Bolted to the side of a moving slide table, this piece runs into a fixed soft stop at the end of each stroke and takes 1,200 N. The table's side wall is 20.5 mm high, with two M6 threads 12 mm apart along the travel, 13.5 mm above the work face and 11 mm deep. The stop is a urethane button, 10 mm across, centred 11 mm out from the wall and 11.5 mm above the work face. It must meet a face 12.5 mm ahead of the midpoint between the threads. The fixed housing passes 21 mm above the work face; 1,500 are needed yearly.

A plain block is enough: 25 mm along the travel, 20 mm out and 13 mm high, milled from 6061-T6 flat bar and anodised. Its top stays 1 mm under the housing.

It needs no key. Two M6 screws at 9 N m clamp with 7.5 kN each, and at a friction coefficient of 0.15 they hold 2,250 N against 1,200 N.

The screw heads are sunk only 6.5 mm, just below the outer face. The counterbores then end 13.5 mm out from the wall, and the button covers 6 to 16 mm, so most of it lands on metal at least 3.2 mm thick. Its outer 2.5 mm lies over a counterbore, behind a wall 1 mm thick at its thinnest. The pressure there is modest, 1,200 / 78.5 = 15 MPa. Screws 22 mm long get 8.5 mm of thread in the table.

The part in CadQuery (millimetres):

```python
"""Stop lug. Origin: in the middle of the face on the table."""

import cadquery as cq

CLEAR = {2.5: 2.9, 5: 5.5, 6: 6.6}
CBORE = {5: 9.5, 6: 11}
LUG_L = 25
LUG_W = 20
LUG_H = 13
LUG_PITCH = 12  # two M6 hold 2250 N by friction
LUG_SINK = 6.5


result = (
    cq.Workplane("XZ")
    .rect(LUG_L, LUG_H)
    .extrude(LUG_W)
    .faces("<Y")
    .workplane()
    .pushPoints([(s * LUG_PITCH / 2, 0) for s in (-1, 1)])
    .cboreHole(CLEAR[6], CBORE[6], LUG_SINK)
)
```
